Where a socket and a key lock pass through the side wall of an outdoor car charger, the wall must be sealed to IP54 from -30 to 50 °C. The seal lies between the wall's inner face and the socket's flange, which stops hold 2 mm apart. From the socket's axis, the flange covers 45 mm to each side and 47 mm up and down, and continues upward to 95 mm in a strip reaching at least 26 mm to each side. The stops are four 3 mm pegs on the flange, 41 mm to each side and 42 mm up and down, and the seal must clear them. Through the joint pass the socket's nose, 79 mm across, with a button sleeve 26.6 mm wide that rises to 52.8 mm; four screw spigots of 6 mm, 31 mm to each side and 37 mm up and down, each with a 9 mm shoulder level with the wall's inner face; and the lock, in a 22 mm hole 78 mm up. One goes in each of 20,000 stations a year.

Six openings lie in one flat joint: the socket with its button, four screws and the lock. A single flat gasket closes them all and goes on in one move, so it is cut from closed-cell foam sheet on a steel-rule die.

The foam is 3 mm thick and sits in a 2 mm gap, a squeeze of 1 / 3 = 33%. The stops set this, not the screws' torque.

The main ring follows the nose and the button sleeve with 0.3 mm of play and is 4.7 mm wide, which keeps its outer edge on the flange. Round each screw is a pad 16 mm across with a 6.2 mm hole. The 9 mm shoulder presses on the foam next to the spigot and the wall presses farther out, so water that follows a screw post is stopped too.

The lock's ring is 32 mm outside and 22 mm inside, matching the hole in the wall. A bridge 12 mm wide ties it to the main ring and keeps the gasket in one piece.

The model, in build123d:

```python
"""Socket gasket."""

from contextlib import contextmanager
from functools import cache
from build123d import *

DRAFT = 1
NOSE_R = 39.5
FOAM_T = 3
SOCKET_SCREWS = [(x, y) for x in (-31, 31) for y in (-37, 37)]
POST_D, SPIGOT_D = 9, 6  # shoulder and spigot of the screw posts
RELEASE_Y = 46
LOCK_Y = 78
CUT = Mode.SUBTRACT


@contextmanager
def pad(start, end, draft=DRAFT, mode=Mode.ADD, on=Location()):
    """A sketch at Z = start, extruded to Z = end and narrowing by its draft."""
    with BuildSketch(mode=Mode.PRIVATE) as outline:
        yield outline
    body = extrude(outline.sketch, abs(end - start), dir=(0, 0, 1), taper=draft, mode=Mode.PRIVATE)
    add(on * Pos(0, 0, start) * (body if end > start else body.mirror(Plane.XY)), mode=mode)


def span(x0, x1, y0, y1, r=0, mode=Mode.ADD):
    """A rectangle between limits, with corners of radius r."""
    with Locations(((x0 + x1) / 2, (y0 + y1) / 2)):
        return RectangleRounded(x1 - x0, y1 - y0, r, mode=mode) if r else Rectangle(x1 - x0, y1 - y0, mode=mode)


def socket_window(gap, mode=Mode.ADD):
    """Outline of the socket's nose and of the release button's sleeve."""
    Circle(NOSE_R + gap, mode=mode)
    span(-13.3 - gap, 13.3 + gap, 30, RELEASE_Y + 6.8 + gap, 2, mode)


@cache
def make_socket_gasket():
    with BuildPart() as gasket:  # drawn free, 1 thicker than it sits
        with pad(0, FOAM_T, 0):
            socket_window(5)
            span(-6, 6, 50, LOCK_Y)
            for places, outside, inside in ((SOCKET_SCREWS, POST_D / 2 + 3.5, SPIGOT_D / 2 + 0.1), ([(0, LOCK_Y)], 16, 11)):
                with Locations(*places):
                    Circle(outside)
                    Circle(inside, mode=CUT)
            socket_window(0.3, CUT)
    return gasket.part


result = make_socket_gasket()
```
